Housing for a drone's camera, which also forms the moving side of its tilt motor.

Datum: x along the tilt axis; the lens axis crosses it at x 6.

- Camera module: board 17 square and 1 thick, its front 5 behind the tilt axis; M1.6 screws at two opposite corners, 6.2 from the lens axis each way; barrel 11.6 across to 1 ahead of the tilt axis, then 8.8 across to 10.4 ahead. View 84 degrees, through a bezel with a 7.5 mm spigot. A separate back closes the box.
- Tilt motor: magnet ring 18 outside, x −10.7 to −7; steel shaft head 6.04 across, x −6.1 to −4.3, pressed in. Camera wires come through its 3.2 mm bore.
- Supporting arm: a lug 2.4 wide, straight aft of the tilt axis at radius 9.2 to 10.1 and reaching x −10.5, must stop travel just beyond 30 degrees up and 135 down.

The motor gives 20 mN m at most, so keep it light. Outdoors; 3,000 a year.

The magnet ring and shaft must run true to each other while the box stays thin and light. A die casting in aluminium A380 gives the thin walls, and milling gives the seats. The front is 1.3 mm thick; with their draft, the sides run from 1.1 mm at the open rim to 1.5 mm further in.

The box is 22 × 21 mm, with its room open to the rear. Two corner pads rise to the board's plane, and each is drilled and tapped M1.6. The front has a 7.55 mm hole for the bezel.

On one side stands a cup 20.4 mm across, formed by a slide. It is cast with 0.35 mm of stock at the ring's seat, then bored to 18.04 mm for the bonded ring. The shaft's seat is bored to 6 mm from the same side, for a 0.04 mm press. A 4.2 mm hole carries on into the box for the wires.

The cup's rim is notched over 187 degrees: 165 of travel and 11 more at each end. The lug takes up about 7 of those 11, so it meets the end some 4 degrees past the working range.

The part in FreeCAD (millimetres):

```python
"""Camera body."""

import math
import FreeCAD as App
import Part
from FreeCAD import Vector

DRAFT = 1
GLUE = 0.05
TILT_RANGE = (-30, 135)
JOINT_D = 20.4
LID_T = 1
WEB_TO = 5.7
CUP_RIM, RING_SEAT, CUP_FLOOR, CUP_BACK, CUP_RECESS = 6.1, 10.5, 11.4, 14.6, 16.4
RING_D = 18
LEAD_IN = 0.3
SHAFT_TO = 13.2
SHAFT_HEAD = 6
CUP_WIRE_HOLE = 4.2
RING_PLAY = 0.04
LUG_H = 1.3
LUG_MARGIN = 11
ROLL_ARM = (16.5, 17.5, 2.5)
CAMERA, CAMERA_X, CAMERA_R, CAMERA_WALL = (22, 23, 21), 6, 3, 1.3
LENS_HOLE = 7.5
SENSOR_Y = 5
SENSOR_SCREW = 6.2
SENSOR_THREAD, SENSOR_DRILL = 4, 5.2
MILL_STOCK = 0.35


def axes(origin, x_dir, z_dir):
    x, z = Vector(*x_dir), Vector(*z_dir)
    return App.Placement(Vector(*origin), App.Rotation(x, z.cross(x), z, "ZXY"))


def placed(shape, placement):
    return shape.transformed(placement.toMatrix())


def peg(d, z0, z1, draft=DRAFT):
    """A round peg, d across at z0, that narrows toward z1."""
    base, way, high = Vector(0, 0, z0), Vector(0, 0, z1 - z0), abs(z1 - z0)
    if draft:
        return Part.makeCone(d / 2, d / 2 - high * math.tan(math.radians(draft)), high, base, way)
    return Part.makeCylinder(d / 2, high, base, way)


def plate(width, length, r, at=(0, 0), z=0):
    """The outline of a rounded rectangle at height z."""
    a, b = width / 2 - r, length / 2 - r
    arcs = []
    for i, (x, y) in enumerate([(a, b), (-a, b), (-a, -b), (a, -b)]):
        circle = Part.Circle(Vector(at[0] + x, at[1] + y, z), Vector(0, 0, 1), r)
        arcs.append(Part.ArcOfCircle(circle, i * math.pi / 2, (i + 1) * math.pi / 2))
    edges = []
    for i, arc in enumerate(arcs):
        edges.append(Part.LineSegment(arcs[i - 1].EndPoint, arc.StartPoint).toShape())
        edges.append(arc.toShape())
    return Part.Wire(edges)


def drawn(width, length, r, z0, z1, at=(0, 0), draft=DRAFT):
    """A rounded rectangle at z0, drawn to z1 and narrowing on the way."""
    inset = abs(z1 - z0) * math.tan(math.radians(draft))
    start = plate(width, length, r, at, z0)
    end = plate(width - 2 * inset, length - 2 * inset, r - inset, at, z1)
    return Part.makeLoft([start, end], True, True)


def sector(r, a0, a1, z0, z1):
    solid = Part.makeCylinder(r, z1 - z0, Vector(0, 0, z0), Vector(0, 0, 1), a1 - a0)
    return solid.rotated(Vector(0, 0, 0), Vector(0, 0, 1), a0)


def housing_place(arm):
    """The joint that an arm carries: its z points to the gimbal's centre and its y along the arm."""
    return axes((0, arm[1], 0), (1, 0, 0), (0, -1, 0))


def stop_notch(stop):
    return sector(JOINT_D, stop[0] - LUG_MARGIN, stop[1] + LUG_MARGIN, CUP_RIM - 1, WEB_TO + LUG_H + 0.3)


def rotor_cup(stop):
    """The cup for a magnet ring as cast. The supporting arm's lug runs in the notch of its rim."""
    cup = peg(JOINT_D, CUP_RIM, CUP_BACK + 0.5, 0)
    cup = cup.cut(peg(RING_D - 2 * MILL_STOCK, CUP_RIM, RING_SEAT - MILL_STOCK, 3))
    cup = cup.cut(peg(CUP_RECESS - 2 * MILL_STOCK, CUP_RIM, CUP_FLOOR - MILL_STOCK, 3))
    return cup.cut(stop_notch(stop)).removeSplitter()


def bore_with_lead_in(d, mouth, floor):
    lead_in = Part.makeCone(d / 2 + LEAD_IN + 0.1, d / 2, LEAD_IN + 0.1, Vector(0, 0, mouth - 0.1))
    return lead_in.fuse(peg(d, mouth + LEAD_IN, floor, 0))


def cup_cuts():
    return [bore_with_lead_in(RING_D + RING_PLAY, CUP_RIM, RING_SEAT), peg(CUP_RECESS, CUP_RIM, CUP_FLOOR, 0), bore_with_lead_in(SHAFT_HEAD, CUP_FLOOR, SHAFT_TO),
            peg(CUP_WIRE_HOLE, CUP_RIM, CUP_BACK + 2, 0)]


ROLL_AXES = axes((0, 0, 0), (0, 0, -1), (0, 1, 0))
TILT_JOINT, TILT_STOP = ROLL_AXES * housing_place(ROLL_ARM), [90 - a for a in TILT_RANGE[::-1]]
CAMERA_AXES = axes((CAMERA_X, 0, 0), (-1, 0, 0), (0, 1, 0))      # z runs aft along the lens axis
CAMERA_FRONT, CAMERA_REAR = -(CAMERA[1] + LID_T) / 2, (CAMERA[1] - LID_T) / 2
SENSOR_SCREWS = [(-SENSOR_SCREW, SENSOR_SCREW), (SENSOR_SCREW, -SENSOR_SCREW)]


def camera_casting():
    floor = CAMERA_FRONT + CAMERA_WALL
    front, rear = [drawn(CAMERA[0], CAMERA[2], CAMERA_R, 0, end) for end in (CAMERA_FRONT, CAMERA_REAR)]
    box = front.fuse(rear).removeSplitter()
    box = box.makeFillet(0.8, [e for e in box.Edges if e.CenterOfMass.z < CAMERA_FRONT + 0.01])

    room = drawn(CAMERA[0] - 2 * CAMERA_WALL, CAMERA[2] - 2 * CAMERA_WALL, CAMERA_R - CAMERA_WALL, CAMERA_REAR + 0.1, floor)
    for x, y in SENSOR_SCREWS:
        room = room.cut(drawn(8, 8, 2, SENSOR_Y, floor - 1, (x + math.copysign(2, x), y + math.copysign(2, y)), -DRAFT))
    room = room.fuse(peg(LENS_HOLE + GLUE, CAMERA_FRONT - 1, floor + 1, 0)).removeSplitter()

    casting = placed(box, CAMERA_AXES).fuse(placed(rotor_cup(TILT_STOP), TILT_JOINT)).removeSplitter()
    return casting.cut(placed(room, CAMERA_AXES)).removeSplitter()


body = camera_casting()
for tool in cup_cuts():
    body = body.cut(placed(tool, TILT_JOINT))
for x, y in SENSOR_SCREWS:
    screw = CAMERA_AXES * App.Placement(Vector(x, y, 0), App.Rotation())
    body = body.cut(placed(peg(1.6, SENSOR_Y + 1, SENSOR_Y - SENSOR_THREAD, 0), screw))
    body = body.cut(placed(peg(1.25, SENSOR_Y, SENSOR_Y - SENSOR_DRILL, 0), screw))

result = body.removeSplitter()
Part.show(result)
```
